The electronics under our drone need a side wall against knocks and spray. Datum: the centre of the heat plate's top face, z up.

Inside stand a round board, 52 mm across, and a square one whose corners keep within the same circle. Both are varnished. The frame's underside is at z = 33.2. Outside, guard bars leave a radius of 31 mm above z = 21, and cooling fins begin at radius 30 low down, except at ±y. The plate has 3.4 mm holes at (0, ±33); what passes up through them must also hold the plate's lens, whose flange is 2 mm thick like the plate.

Motor leads leave on all four diagonals, within 8.8 mm of each, at z = 29 to 33. A loom leaves toward −x, within 6 mm of the axis, above z = 22. A power plug, 15.8 mm wide, faces −y from z = 11.6 up. The plate sheds 12 W, so air must cross it. One per aircraft, 3,000 a year.

A thin round wall fits between boards and guard bars: 57 mm across at the top, 1.4 mm thick and 32.4 mm high, which stops 0.8 mm under the frame. Polycarbonate takes the knocks. The wall widens by 0.6° toward the plate, so the moulding leaves its core.

The openings do most of the work. At the foot, four windows, 24 mm wide and 8 mm high, face the diagonals and let air sweep the plate. Along the top, notches are cut only where something leaves: 18 mm wide and 6 mm deep on the diagonals for the motor leads, 12 mm wide and 11 mm deep at −x for the loom. The power plug has its own opening, from z = 11.2 to the top edge. Together the openings take about 1,750 of the wall's 5,800 mm², or three tenths; notches 11 mm deep on all sides would take two fifths. The plate's air loses little by this: the ring round the 52 mm board passes only some 220 mm², and over 700 mm² stays open above it. With three tenths open, the wall breaks the spray but does not keep it out. The boards must not fly without their varnish.

Two bosses stand outside the wall at y = ±33, 10 mm high and each joined to it by a 2 mm rib. Their 2.4 mm pilots take tapping screws that come up through lens and plate, so two screws hold all three parts.

The model, in CadQuery:

```python
"""Belly shell. Origin on the heat plate. The notches pass the leads and the cooling air."""

import math
import cadquery as cq

DRAFT = 1
RIB_DRAFT = 0.6
ARM_ANGLES = (135, 45, 315, 225)  # rotors 1 to 4
ARM_TOP = 76
ARM_T = 4
ARM_BOTTOM = ARM_TOP - ARM_T
PLATE_T = 1.5
KEEL = ARM_BOTTOM - PLATE_T
PLUG_BODY = (15.8, 8.2)
BOARD_T, LOCKNUT_H = 1.6, 4
SPACER_L = 16
PILLAR_L = 10
HEAT_T = 2
ESC_Z = KEEL - LOCKNUT_H - BOARD_T
POWER_Z = ESC_Z - SPACER_L - BOARD_T
HEAT_Z = POWER_Z - PILLAR_L - HEAT_T
BELLY_D, BELLY_WALL = 57, 1.4
BELLY_H = KEEL - HEAT_Z - HEAT_T - 0.8
VENT_W, VENT_H = 24, 8
BELLY_NOTCHES = {270: (12, 11), **{angle: (18, 6) for angle in ARM_ANGLES}}  # angle: width, depth; the loom's at -x, then the motor leads'
LUG_Y, BELLY_BOSS_D, BELLY_BOSS_H, BELLY_PILOT = 33, 6.4, 10, 2.4


def slope(degrees):
    return math.tan(math.radians(degrees))


def both_sides(half):
    return [*half, *[(-x, y) for x, y in reversed(half)]]


LUGS = [(0, -LUG_Y), (0, LUG_Y)]


def belly_room():
    return cq.Workplane(
        obj=cq.Solid.makeCone(BELLY_D / 2 - BELLY_WALL + BELLY_H * slope(RIB_DRAFT), BELLY_D / 2 - BELLY_WALL, BELLY_H)
    )


def belly_vents():
    """Four windows that face the propellers, and let air cross the heat plate."""
    reach = BELLY_D / 2 + 3
    window = (
        cq.Workplane("XZ", origin=(0, reach, 0))
        .polyline(both_sides([(VENT_W / 2 + 0.5, 0), (VENT_W / 2, VENT_H)]))
        .close()
        .extrude(2 * reach)
        .edges("|Y")
        .edges(">Z")
        .fillet(2)
    )
    first, second = [window.rotate((0, 0, 0), (0, 0, 1), angle) for angle in ARM_ANGLES[:2]]
    return first.union(second)


bosses = cq.Workplane("XY").pushPoints(LUGS).eachpoint(
    cq.Solid.makeCone(BELLY_BOSS_D / 2 + 0.15, BELLY_BOSS_D / 2, BELLY_BOSS_H)
)
rib = cq.Workplane("XY").rect(2, 2 * LUG_Y).extrude(BELLY_BOSS_H - 1, taper=DRAFT)
shell = (
    cq.Workplane(obj=cq.Solid.makeCone(BELLY_D / 2 + BELLY_H * slope(RIB_DRAFT), BELLY_D / 2, BELLY_H))
    .union(bosses)
    .union(rib)
    .cut(belly_room())
    .cut(belly_vents())
)

for angle, (width, depth) in BELLY_NOTCHES.items():  # each on one side only, to keep spray out where nothing passes
    notch = (
        cq.Workplane("XZ")
        .polyline(both_sides([(width / 2, BELLY_H - depth), (width / 2 + 0.7, BELLY_H + 1)]))
        .close()
        .extrude(BELLY_D)
        .edges("|Y")
        .edges("<Z")
        .fillet(2)
    )
    shell = shell.cut(notch.rotate((0, 0, 0), (0, 0, 1), angle))

plug_notch = (  # the inlet plug looks out here
    cq.Workplane("XZ")
    .polyline(both_sides([(PLUG_BODY[0] / 2 + 0.3, PILLAR_L + BOARD_T - 0.4), (PLUG_BODY[0] / 2 + 0.7, BELLY_H + 1)]))
    .close()
    .extrude(BELLY_D)
)
pilots = cq.Workplane("XY").pushPoints(LUGS).eachpoint(
    cq.Solid.makeCone(BELLY_PILOT / 2 - 0.08, BELLY_PILOT / 2, BELLY_BOSS_H)
)

result = shell.cut(plug_notch).cut(pilots)
```
